Inside the front bay of a floating rescue drone, the flight controller and the radio need a common base that can be taken out for repair. Datum: ring centre, x outward, mm.

- Hull: four posts at x = 267 and 324, y = ± 18, for 2.9 tapping screws.
- Camera bracket: stands on the part at the two outer posts, under the same screws.
- Flight board: 56 square, centred at (289, 0), on four M3 rubber mounts, 12 high, 30.5 apart both ways.
- Radio: 48 x 34 x 11, 30 g, centred at (285, -49), long side along x; two M3 threads 38 apart. It gives off up to 4 W.
- Way out: a hatch of 100 x 46 above, with the radio still fitted.
- Salt damp.
- 2,000 a year.

Everything sits on one level, so a flat plate is enough. It is laser cut from 1 mm aluminium 5052, which resists salt damp, spreads the radio's heat and needs no tool.

The plate is 68 x 90 mm, just large enough for the rubber mounts, radio and posts; the flight board overhangs one edge by 4 mm. With the radio on it the stack is about 15 mm thick, so it passes the 100 x 46 mm hatch on edge. The flight board comes off first, because it covers the two inner post screws.

All ten fixing holes are 3.4 mm. That clears both the 2.9 and the M3 screws and leaves some play for the moulded posts. At least 3 mm of metal stays between a hole and the plate's edge. A 30.5 mm opening lies under the middle of the flight board, and the corners are rounded to 4 mm so that they don't snag wires on the way out.

The part in build123d (millimetres):

```python
"""Avionics tray. In the bay's x and y."""

from build123d import *

SHEET = 1
TRAY_CORNER = 4
DECK_HOLES = [(x, y) for x in (267, 324) for y in (-18, 18)]  # a straight driver reaches them through the hatch
CLEAR_3 = 3.4
FLIGHT_AT = (289, 0)
FLIGHT_PITCH = 30.5
AVIONICS_X, AVIONICS_Y = (261, 329), (-66, 24)  # with its radio, the tray passes the hatch on edge
RADIO_AT = (285, -49)
RADIO_PITCH = 38
DAMPER_HOLES = [(FLIGHT_AT[0] + a * FLIGHT_PITCH / 2, FLIGHT_AT[1] + b * FLIGHT_PITCH / 2) for a in (-1, 1) for b in (-1, 1)]
RADIO_HOLES = [(RADIO_AT[0] + s * RADIO_PITCH / 2, RADIO_AT[1]) for s in (-1, 1)]


def block(size, corner):
    with BuildPart(mode=Mode.PRIVATE) as body:
        with BuildSketch():
            RectangleRounded(size[0], size[1], corner)
        extrude(amount=size[2])
    return body.part


with BuildPart() as tray:
    with Locations((sum(AVIONICS_X) / 2, sum(AVIONICS_Y) / 2)):
        add(block((AVIONICS_X[1] - AVIONICS_X[0], AVIONICS_Y[1] - AVIONICS_Y[0], SHEET), TRAY_CORNER))
    with Locations(*DECK_HOLES, *DAMPER_HOLES, *RADIO_HOLES):
        Hole(CLEAR_3 / 2, 2)
    with Locations(FLIGHT_AT):
        Hole(FLIGHT_PITCH / 2, 2)

result = tray.part
```
